Wanted: the strip that presses the front rubber blade of a floor scrubber's squeegee against its bar. Depot staff change the blade by hand.

The bar's front face is hollow, an arc of 1350 mm radius, 600 mm wide. It spans from 26 to 45 mm above the floor when the blade just touches down, as all heights here are taken; at work it sits 3 mm lower, and the blade lies over. The blade is 3 mm thick and covers that face. Below the bar it has to bend freely. Tapped M4 holes lie 35.5 mm above the floor, at 55, 160 and 255 mm on each side of the middle; thumb screws go into them.

The floor drags the blade back with about 100 N, spread along its length. Everything here stays wet with dirty water and detergent. 120 a year.

Between two screws the strip has to bridge up to 110 mm and still back the soft rubber. A band of 1.5 mm stainless 304, 19 mm high, spreads the screws' force and doesn't rust in the wet. On 3 mm of soft rubber so thin a band presses up to about 50 mm to each side of a screw, and hardly at all midway. There it only has to keep the blade from gaping. The drag is about 0.17 N per millimetre. Over the bar's lower edge it levers the blade's top against the strip with about 0.17 x 26 / 9.5 = 0.47 N per millimetre, and 110 mm of strip, held at both screws, gives less than 0.2 mm under that.

It covers the bar's full height and stops level with its underside, 26 mm above the floor. The drag bends the blade back, away from the strip, so a lower edge would hold it no better. It would only stiffen the blade when the scrubber rolls backward, and come nearer the floor.

It's laser-cut flat with six 4.5 mm holes on its middle line, deburred on every edge, then rolled. Its four corners are rounded to 3 mm. Square corners, and the sharp edges that the laser leaves, can cut the hands that change the blade. It lies inside the hollow, in front of the blade, so its outer face has a radius of 1350 - 3 = 1347 mm. A strip left straight would have to be pulled into the curve by the thumb screws, and would press unevenly.

CAD program (build123d, mm):

```python
"""Front clamp."""

from math import asin, degrees, sqrt
from build123d import *

SIDES = (-1, 1)  # left, right
UP = (0, 0, 1)
THIN = 1.52
CLEAR = {3: 3.4, 4: 4.5, 5: 5.5, 6: 6.6, 8: 9, 10: 10.5}
BLADE_X = 335
BLADE_H, BLADE_T, BODY_T, BODY_HALF = 45, 3, 19.05, 300  # wider than the tyres
BACK_R, FACE_R, BODY_W = 650, 1350, 56
BACK_CENTRE = BLADE_X - BLADE_T - BACK_R
FACE_CENTRE = BLADE_X - BLADE_T - BODY_W - FACE_R
BLADES = dict(front=(FACE_CENTRE, FACE_R, -1, (55, 160, 255)), rear=(BACK_CENTRE, BACK_R, 1, (65, 190, 265)))  # centre x, radius, side, screws at y
BLADE_SCREW_Z = BLADE_H - BODY_T / 2
CLAMP_H = 19
CLAMP_R = 3  # corners, for the hands that change the blade; every edge is deburred before rolling


def at(point, way=UP, x_dir=None):
    """A place whose z points along way."""
    return Plane(point, x_dir=x_dir, z_dir=way).location


def drill(d, *places, depth=12):
    """Holes in the piece that is being built, along the z of each place and depth to both sides of it."""
    with Locations(*places):
        Cylinder(d / 2, 2 * depth, mode=Mode.SUBTRACT)


def round_blade(which, ys, out=0, z=BLADE_SCREW_Z):
    """Places on the body's front or rear face, or so far outside it, looking away from the body."""
    centre, radius, side, _ = BLADES[which]
    ways = [Vector(sqrt(radius ** 2 - y ** 2), k * y).normalized() for y in ys for k in SIDES]
    return [at(way * (radius + side * out) + (centre, 0, z), way * side, UP) for way in ways]


def band_arc(which, out, thick):
    """Inner radius and half angle of a strip that lies so far outside a face of the body."""
    _, radius, side, _ = BLADES[which]
    return min(radius + side * out, radius + side * (out + thick)), degrees(asin(BODY_HALF / radius))


which = "front"
out = BLADE_T
thick = THIN
low = BLADE_H - CLAMP_H

inner, half = band_arc(which, out, thick)
with BuildPart() as strip:
    with BuildSketch(Plane.XZ.rotated((0, 0, -half))):
        with Locations((inner, low)):
            Rectangle(thick, BLADE_H - low, align=Align.MIN)
    revolve(axis=Axis.Z, revolution_arc=2 * half)
    fillet(strip.edges().filter_by(lambda edge: edge.length < 2 * thick), CLAMP_R)  # the four short edges, through the sheet
    drill(CLEAR[4], *[Pos(-BLADES[which][0], 0) * place for place in round_blade(which, BLADES[which][3])])

result = strip.part
```
